The air inlet under our robot vacuum needs a soft piece that does two jobs: seal the joint round the inlet, and stop dirt from passing behind it.

Sizes in mm from the floor and the body's axis, x rearward; the robot travels towards -x. The inlet is 5 x 60, centred at x -14.5, in a chassis whose underside is at z 5. The dust drawer's underside, also at z 5, begins at x -10.3. A rigid strip, x -21.5 to -5 and 82 wide, plus an 11 mm round ear at its front boss, is held up by screws from inside, its upper face at z 4.2. Its window runs from x -17 to -10.6, 60.4 wide. Its three bosses, 5.8 across, pass up at (-22.5, 0) and (-14.5, ±35.5).

Nothing may reach below z 2.5, because mats must pass. 200,000 a year, dry floors with grit.

Both jobs need a rubbery material, and one moulding in TPE can do both, though the second only in part.

The body is a flat sheet, 0.8 mm thick, that fills the space between strip and chassis. It runs back under the drawer's front end, so it covers that joint too. A sheet alone would seal only where both faces are true. So a narrow bead, 0.8 mm wide at its root, runs round the inlet and stands 0.2 mm proud; the strip squeezes it flat.

Behind the inlet a blade hangs down through the strip's window to z 2.5, the lowest level allowed. It is 1.2 mm thick at the root and stands 0.2 mm in front of the window's edge. Dirt pushes it back against that edge, which supports it. But the blade ends 2.5 mm above the floor, so it stops only dirt that stands higher than that. Lower grit passes under it unless the air lifts it into the inlet, and no blade that keeps to z 2.5 can prevent this.

Three 6 mm holes fit over the strip's bosses and hold the lip in place. The upper face is flat, so the mould parts there.

The part in build123d (millimetres):

```python
"""Scraper lip."""

from functools import cache
from math import radians, tan
from build123d import *

DRAFT = 1
BOSS_D = 5.5
RIM_Z = 5  # ground clearance
MOUTH_X, MOUTH_L, MOUTH_W, MOUTH_Z = -14.5, 5, 60, 2.5  # 1 l/s rises through it at 3.3 m/s, which lifts fine sand
STRIP_SCREWS = [(-22.5, 0), (MOUTH_X, 35.5), (MOUTH_X, -35.5)]
UP = Align.CENTER, Align.CENTER, Align.MIN


def post(places, root, tip, d, draft=DRAFT, mode=Mode.ADD):
    """Round bosses, or the holes of core pins; d is the diameter at the tip."""
    height = abs(tip - root)
    with Locations(*[Location((x, y, root), (0 if tip > root else 180, 0, 0)) for x, y in places]):
        if draft:
            Cone(d / 2 + height * tan(radians(draft)), d / 2, height, align=UP, mode=mode)
        else:
            Cylinder(d / 2, height, align=UP, mode=mode)


def bore(places, root, tip, d, lead=0.3):
    """Parallel holes with a lead-in at their mouth."""
    post(places, root, tip, d, 0, Mode.SUBTRACT)
    if lead:
        post(places, root, root + (lead if tip > root else -lead), d, 45, Mode.SUBTRACT)


def prism(outline, root, tip, draft=DRAFT, mode=Mode.ADD):
    """Walls, ribs and pockets; the outline is that of the root."""
    neutral = Plane((0, 0, root), z_dir=(0, 0, tip - root))
    solids = [Solid.extrude(Pos(0, 0, root) * face, (0, 0, tip - root)) for face in outline.faces()]
    if draft:
        solids = [s.draft([f for f in s.faces() if abs(f.normal_at().Z) < 0.5], neutral, draft) for s in solids]
    add(solids, mode=mode)


def patch(length, width, *places, r=0):
    """Rectangles with corner radius r about the places."""
    with BuildSketch() as outline:
        with Locations(*places or [(0, 0)]):
            RectangleRounded(length, width, r) if r else Rectangle(length, width)
    return outline.sketch


def span(x0, x1, width, y=0, r=0):
    return patch(x1 - x0, width, ((x0 + x1) / 2, y), r=r)


MOUTH_END_X = MOUTH_X + MOUTH_L / 2


def strip_outline(grow=0):
    with BuildSketch() as outline:
        add(span(MOUTH_X - 7 - grow, MOUTH_END_X + 7 + grow, MOUTH_W + 22 + 2 * grow, r=5 + grow))
        with Locations(STRIP_SCREWS[0]):
            Circle(5.5 + grow)
        fillet([v for v in outline.vertices() if v.X < MOUTH_X - 6 and abs(v.Y) < 10 and v.Y], 3)
    return outline.sketch


LIP_T, LIP_SQUEEZE, LIP_Z, BEAD_W = 1, 0.2, MOUTH_Z, 0.8
STRIP_TOP_Z = RIM_Z - LIP_T + LIP_SQUEEZE


@cache
def make_scraper_lip():
    """A soft frame that seals the mouth to the base and the drawer. The strip squeezes its bead; its blade is the mouth's rear edge, high enough to pass a mat."""
    with BuildSketch() as bead:
        add(span(MOUTH_X - MOUTH_L / 2 - 1.6, MOUTH_END_X + 3, MOUTH_W + 3.6, r=1.6))
        offset(amount=-BEAD_W, mode=Mode.SUBTRACT)
    with BuildPart() as lip:
        prism(strip_outline(-0.5), STRIP_TOP_Z, RIM_Z, 0)
        prism(bead.sketch, STRIP_TOP_Z, RIM_Z - LIP_T, 30)
        prism(patch(MOUTH_L, MOUTH_W, (MOUTH_X, 0)), RIM_Z - LIP_T, RIM_Z, 0, Mode.SUBTRACT)
        prism(span(MOUTH_END_X, MOUTH_END_X + 1.2, MOUTH_W - 1), STRIP_TOP_Z, LIP_Z, 3)
        bore(STRIP_SCREWS, RIM_Z, RIM_Z - LIP_T, BOSS_D + 0.5, 0)
    return lip.part


result = make_scraper_lip()
```
